One rail of our gantry doesn't guide; its wheel trucks must follow it sideways by 4 mm each way. Design the truck's block.

The rail is an 80 mm square tube on its corner. Heights are from its axis. The rounded ridge is at 54.1, and a belt 16 wide lies over it with its top at 57.8. The block must stay clear of the belt.

Two 6300 bearings (10 x 35 x 11) roll on the upper flanks, one each side. Each sits on an M10 stud, behind an 18 mm spacer that seats on the block.

The block's top is at 92.6, under a 2 mm sliding liner, 64 across and 32 along the rail. Two shoulder screws with M5 threads 9.5 long enter from above, 16 mm either side of the middle. They pass through slots in the gantry's 5 mm pad, which rests on the liner; the slots run across the rail.

It carries 64 to 206 N in workshop dust. Two per gantry, 120 a year.

The bearings must face two flanks at 45 degrees, so the block is a wedge. It is sawn from 32 mm square S235 bar with two mitres: 68 mm wide at the top, 4 mm at the tip and 32 mm high. The tip ends at 60.6, which is 2.8 mm over the belt.

Each mitred face is the seat for one stud, tapped M10 to 20.5 mm deep. The two bores would cross in the middle, so they are staggered 7.5 mm each way along the rail. That leaves 5 mm of metal between them.

The top is flat, and 32 mm long to match the liner. Two M5 threads, 11 mm deep, take the shoulder screws, which keep the block square while it slides.

Turned or cast shapes would gain nothing here. Two saw cuts and a drilling jig make the whole part.

CAD program (build123d, mm):

```python
"""Sliding block, its tip on z = 0, which is 60.6 above the rail's axis. Its rollers keep it astride the rail that doesn't guide, and two shoulder screws keep it square under its pad"""

from math import sqrt
from build123d import *

ROOT2 = sqrt(2)
PITCH = {3: 0.5, 4: 0.7, 5: 0.8, 6: 1, 8: 1.25, 10: 1.5, 12: 1.75}
PLATE = 5
ROLLER = (10, 30, 9)
BLOCK, BLOCK_TIP, BLOCK_LIFT, BLOCK_STAGGER, BLOCK_TAP = 35, 4, 8, 7.5, 20.5
SLIDING_BLOCK = 32
LARGE_ROLLER = (10, 35, 11)  # 6300 bearings, which keep a sliding block's spacers clear of the belt
PAD, LINER = (BLOCK_TIP + 2 * BLOCK, BLOCK, PLATE), (64, SLIDING_BLOCK, 2)
SHOULDER_THREAD = (5, 9.5)
SHOULDER_SPREAD = 32
SHOULDER_TAP = 11
SLIDING_LIFT = BLOCK_LIFT + BLOCK - PAD[2] - LINER[2] - SLIDING_BLOCK
SIDES = (-1, 1)
RIGHT = (1, 0, 0)
BACK = (0, 1, 0)
UP = (0, 0, 1)
CUT = Mode.SUBTRACT


def at(point, z=UP, x=None):
    """A place: its origin, and the ways in which its z and x point."""
    return Location(Plane(point, x or (BACK if z[0] else RIGHT), z))


def outline(*points):
    """A polygon through (x, y), or (x, y, radius) at a rounded corner."""
    with BuildSketch() as sketch:
        Polygon(*[p[:2] for p in points], align=None)
        for x, y, radius in (p for p in points if len(p) == 3):
            fillet(sketch.vertices().sort_by_distance((x, y, 0))[0], radius)
    return sketch.sketch


def turned(*profile):
    """A solid turned about z, from its half section (r, z)."""
    with BuildPart() as part:
        revolve(Plane.XZ * outline(*profile), Axis.Z)
    return part.part


def tapped(d, depth):
    """A blind tapped hole below z = 0; the drill goes three pitches deeper."""
    core, floor = (d - PITCH[d]) / 2, depth + 3 * PITCH[d]
    return turned((0, 0), (d / 2, 0), (d / 2, -depth), (core, -depth), (core, -floor), (0, -floor - 0.6 * core))


def roller_seats(roller=ROLLER, lift=BLOCK_LIFT):
    """The two bolt seats of a roller block; each bolt lies parallel to a face of the tube."""
    x = roller[1] / 2 / ROOT2 - (lift - BLOCK_TIP / 2) / 2
    return [at((s * x, s * BLOCK_STAGGER, x - BLOCK_TIP / 2), (s, 0, -1), BACK) for s in SIDES]


def vee_block(bar, seats):
    """A square bar with two mitres, its tip on z = 0, and a thread for a roller's stud at each seat."""
    tip, top = BLOCK_TIP / 2, BLOCK_TIP / 2 + bar
    with BuildPart() as part:
        extrude(Plane.XZ * outline((-tip, 0), (tip, 0), (top, bar), (-top, bar)), bar / 2, both=True)
        with Locations(seats):
            add(tapped(10, BLOCK_TAP), mode=CUT)
    return part.part


SLIDING_SEATS = roller_seats(LARGE_ROLLER, SLIDING_LIFT)
SHOULDER_AT = [(s * SHOULDER_SPREAD / 2, 0) for s in SIDES]

with BuildPart() as part:
    add(vee_block(SLIDING_BLOCK, SLIDING_SEATS))
    with Locations((0, 0, SLIDING_BLOCK)), Locations(SHOULDER_AT):
        add(tapped(SHOULDER_THREAD[0], SHOULDER_TAP), mode=CUT)

result = part.part
```
